Air carrying coarse oil drops leaves a pump's sump through an opening 64 mm wide and 60 mm high in an upright wall, at up to 90 m³/h and 105 °C, and must lose the drops in a knitted-wire pad before it reaches the mist filters. Design the part that holds this pad and turns the air aside: the pad is 80 mm wide, 76 mm high and 25 mm thick and lies in a pocket 3 mm deep, centred on the opening, with an M8 thread in the wall 51 mm above and 51 mm below that centre. A cover closes the space 53 mm behind the wall, and 400 pumps are built a year.

The pad needs holding from behind, above and below, while the air needs a way out. A strip bent to a top hat does both. I cut it by laser from 1.5 mm DC01 sheet and give it four bends, so it needs no tool of its own.

The strip is 80 mm wide, like the pad. Its legs stand 76 mm apart inside, and its crown lies 22 mm off the wall, which keeps the 25 mm pad in its 3 mm pocket. Air meets the crown, turns and leaves through the open left and right sides. They offer 2 x 76 x 22 = 3,340 mm², so the air moves at 0.025 m³/s / 3,340 mm² = 7.5 m/s.

That is too fast. With hot oil at 820 kg/m³ and hot air at 0.93 kg/m³, a knitted pad sheds its oil again above about 0.107 x √(820 / 0.93) = 3.2 m/s, and the opening of 64 x 60 mm alone already gives 6.5 m/s. At full flow the pad therefore passes drops on to the mist filters, and this need is missed. No baffle can mend that, since the brief fixes the opening and the pad: even spread over the pad's whole face of 80 x 76 mm, the air would move at 4.1 m/s. With this baffle the pad holds its oil only up to 3.2 m/s x 3,340 mm² = 0.0107 m³/s, or 38 m³/h.

The lead engineer has to choose before the baffle is made. Either the wall and the space behind it are redrawn, so that the opening and the way out of the pad each have at least 0.025 m³/s / 3.2 m/s = 7,800 mm², with a larger pad and baffle to match. Or the brief's sizes stay, and the mist filters have to take the drops that pass above 38 m³/h. The model below is the baffle for the brief's pad.

The ears are 22 mm long. Their 9 mm holes lie far enough from the legs for a 14.8 mm lock washer to sit on flat sheet, clear of the bend.

The part in CadQuery (millimetres):

```python
"""Baffle. The origin is the opening's centre on the wall's face; y points up and z away from the wall."""

import cadquery as cq

CLEAR = {5: 5.5, 6: 6.6, 8: 9}  # holes for screws
DEMISTER = (80, 76, 25)
DEMISTER_SUNK = 3
BAFFLE_T = 1.5
BAFFLE_EAR = 22
BOTH = (-1, 1)
BAFFLE_AT = [(0, j * 51) for j in BOTH]

leg, low, high = (DEMISTER[1] + BAFFLE_T) / 2, BAFFLE_T / 2, DEMISTER[2] - DEMISTER_SUNK + BAFFLE_T / 2
end = leg + BAFFLE_EAR
inner, outer = leg - BAFFLE_T / 2, leg + BAFFLE_T / 2
under, top = high - BAFFLE_T / 2, high + BAFFLE_T / 2

baffle = (
    cq.Workplane("YZ")
    .polyline([
        (-end, 0), (-inner, 0), (-inner, under), (inner, under), (inner, 0), (end, 0),
        (end, BAFFLE_T), (outer, BAFFLE_T), (outer, top), (-outer, top), (-outer, BAFFLE_T), (-end, BAFFLE_T),
    ])
    .close()
    .extrude(DEMISTER[0] / 2, both=True)
)

# inside of the bends, then outside
baffle = (
    baffle.edges("|X")
    .filter(lambda e: abs(e.Center().y) < leg + BAFFLE_T and low < e.Center().z < high)
    .fillet(BAFFLE_T)
)
baffle = (
    baffle.edges("|X")
    .filter(lambda e: abs(e.Center().y) < leg + BAFFLE_T and not low < e.Center().z < high)
    .fillet(2 * BAFFLE_T)
)

holes = cq.Workplane("XY").pushPoints(BAFFLE_AT).circle(CLEAR[8] / 2).extrude(BAFFLE_T, both=True)

result = baffle.cut(holes)
```
